- Covers the underside of a robot's elbow. Behind it are a 14 mm hole for greasing the reducer and reaching its motor's end screw, and twelve reducer screws on a 74 mm circle.
- It must hold grease in, and come off for service.
- Datum: the elbow axis, on the link's underside.
- Recess: 88 mm across, 4 mm deep. Nothing may stand below the link, which sweeps over the work.
- An O-ring, 17 x 1.5 mm, lies in a seat 20 mm across and 1.2 mm below the recess floor.
- Three M3 threads in that floor on a 50 mm circle, the first pointing away from the shoulder. Button heads are 1.65 mm high.
- Seen by the user, on a white painted arm.
- 400 a year.

A flat disc does the whole job, because the O-ring's seat is in the link. Pressed against the recess floor, the disc squeezes the 1.5 mm cord into 1.2 mm, a fifth of its height.

Sheet of 2 mm plus a 1.65 mm head makes 3.65, so the screws stay inside the 4 mm recess. A thinner sheet would bow more between three screws that stand 25 mm out, round a seal only about 9 mm out.

The disc is 87 mm across, 0.5 mm clear all round, which leaves room for powder coat on its edge. It is laser cut from DC01, tumbled so that paint holds on the edges, and coated white.

The model, in CadQuery:

```python
"""Link cap. z = 0 is its outer face, 2 mm above the link's underside; x points away from the shoulder."""

import cadquery as cq

CLEAR = {3: 3.4, 4: 4.5, 5: 5.5, 8: 9}
SHEET = 2
CAP = 88

result = (
    cq.Workplane("XY")
    .circle(CAP / 2 - 0.5)
    .polarArray(50 / 2, 0, 360, 3)
    .circle(CLEAR[3] / 2)
    .extrude(SHEET)
)
```
